- Window above the control panel of an engraving machine. It also carries the keypad that sets the cutter's speed.
- Clear opening: 220 wide, 358 mm high, with slots 6.4 mm wide and 7.2 mm deep on all four sides.
- The edge sits in a rubber channel for 4 mm sheet with a 1.7 mm floor.
- Keypad, in front: 80 wide, 172 high, 24 mm deep, 210 g. Its back has two M4 threads on its centreline, 60 mm above and below its middle.
- The keypad's lead, 4 mm thick, leaves upward from its top end and has to pass to the inside through a grommet that needs a 12 mm hole in a 4 mm wall.
- A type plate of 60 x 45 mm is to be glued on, clear of the keypad.
- Load: fingers on keys and knob, about 20 N. 60 a year.

A keypad that is pressed all day needs a sheet that doesn't crack at its screw holes, so this is clear polycarbonate, 4 mm thick to suit the channel. With 5.5 mm in the slot on each side it measures 231 x 369 mm.

The keypad goes low, its middle 90 mm below the window's centre and 10 mm to the right. Its lower end is then 3 mm above the frame, and the upper part of the window stays free for the view and the type plate. Pressing near the lower edge also bends the sheet less than pressing in the middle.

Two 4.5 mm holes, 120 mm apart, let M4 screws in from behind. The 12 mm grommet hole lies on the keypad's centreline, 49 mm above its top end, so the lead can turn inward in an easy bow.

Holes and outline are cut on the router with the protective film still on.

The model, in build123d:

```python
"""Bay front pane."""

from build123d import *

Z = Vector(0, 0, 1)
ORIGIN = (0, 0, 0)
BOTH = (-1, 1)
CLEAR = {3: 3.4, 4: 4.5, 5: 5.5, 6: 6.6}
WIDTH, DEPTH, HEIGHT, FOOT = 1055, 790, 700, 10
TOP = FOOT + HEIGHT
BAR = 25                                    # 25 series profile, slot 6
HALF = BAR / 2
BAY = 220                                   # clear width of the control bay
X_MID = BAR + BAY + HALF
X_RIGHT = WIDTH - HALF
Z_WAIST = 314.5
Z_TOP = TOP - HALF
SIDE = DEPTH - 2 * BAR
OPENING = X_RIGHT - X_MID - BAR
Z_SILL = (47.5, 72.5)
PANE = 4
PANE_BITE = 5.5
BED_TOP = 120
Z_REAR_SILL = BED_TOP + HALF
HOOD_GAP = 2
HOOD_X = OPENING / 2 - HOOD_GAP - HALF
HOOD_RAIL = 2 * HOOD_X - BAR
DOOR_LOW = BED_TOP + HOOD_GAP
LID_L = SIDE - HOOD_GAP
LID_FRONT, LID_REAR = 47.5, BAR + LID_L - HALF
STRUT_LOW = (705, 660)
POST_LUG_H = 44
KEYPAD_AT = (10, -90)
KEYPAD_SCREWS = (-60, 60)
KEYPAD_GROMMET = (10, 45)
PANE_GROMMET = 12
ON_BASE = (Align.CENTER, Align.CENTER, Align.MIN)
hole_table = []                             # every machined hole of the pieces built so far, for the programs


def frame(at=ORIGIN, up=Z, across=None):
    """A place with its z along up and its x along across."""
    return Location(Plane(origin=at, x_dir=across, z_dir=up))


def boss(points, way, d, length, mode=Mode.ADD):
    with Locations(*[frame(p, way) for p in points]):
        Cylinder(d / 2, length, align=ON_BASE, mode=mode)


def pierce(points, way, d, depth):
    boss(points, way, d, depth, Mode.SUBTRACT)


def hole(kind, points, way, d, depth, **more):
    pierce(points, way, d, depth)
    hole_table.extend(dict(kind=kind, at=Vector(p), way=way, d=d, depth=depth, **more) for p in points)


def drill(points, way, d, depth):
    hole("drill", points, way, d, depth)


def recess(point, way, d, depth, end="blind"):
    hole("recess", [point], way, d, depth, end=end)


def outline(points, radius=0):
    """A face through corners (x, y) or (x, y, radius)."""
    if sum(a[0] * b[1] - a[1] * b[0] for a, b in zip(points, points[1:] + points[:1])) < 0:
        points = points[::-1]
    corners = [(Vector(p[0], p[1]), p[2] if len(p) > 2 else radius) for p in points]
    with BuildSketch(mode=Mode.PRIVATE) as sketch:
        Polygon(*[c for c, _ in corners], align=None)
        for size in sorted({r for _, r in corners if r}):
            fillet([v for v in sketch.vertices() if any(r == size and (Vector(v) - c).length < 1e-6 for c, r in corners)], size)
    return sketch.sketch


def plate(x0, x1, y0, y1, thick, radius=0, z=0, mode=Mode.ADD):
    extrude(Pos(0, 0, z) * outline([(x0, y0), (x1, y0), (x1, y1), (x0, y1)], radius), thick, dir=Z, mode=mode)


def pad(w, h, thick, radius=0, z=0, mode=Mode.ADD):
    plate(-w / 2, w / 2, -h / 2, h / 2, thick, radius, z, mode)


UPPER = Z_TOP - Z_WAIST - BAR
WINDOWS = {                                 # clear openings
    "door": (HOOD_RAIL, TOP - DOOR_LOW - 2 * BAR), "lid": (HOOD_RAIL, LID_REAR - LID_FRONT - BAR),
    "right": (SIDE, Z_TOP - Z_SILL[1] - BAR), "rear": (OPENING, Z_TOP - Z_REAR_SILL - BAR),
    "left": (SIDE, UPPER), "bay": (BAY, UPPER), "roof": (BAY, SIDE)}


def window_notches(window):
    w, h = WINDOWS[window]
    if window == "roof":
        for i in BOTH:
            for j in BOTH:
                plate(i * (w / 2 - 1), i * w, j * (h / 2 - 1), j * h, 20, 3, -10, Mode.SUBTRACT)
    if window == "right":
        low = h / 2 - (TOP - BAR - STRUT_LOW[1]) - POST_LUG_H / 2 - 2
        plate(w / 2 - 11, w, low, h, 20, 4, -10, Mode.SUBTRACT)


def pane(window):
    w, h = WINDOWS[window]
    pad(w + 2 * PANE_BITE, h + 2 * PANE_BITE, PANE, z=-PANE / 2)
    window_notches(window)


with BuildPart() as p:
    pane("bay")
    drill([(KEYPAD_AT[0], KEYPAD_AT[1] + y, PANE / 2) for y in KEYPAD_SCREWS], -Z, CLEAR[4], PANE)
    recess((*KEYPAD_GROMMET, PANE / 2), -Z, PANE_GROMMET, PANE, "through")

result = p.part
```
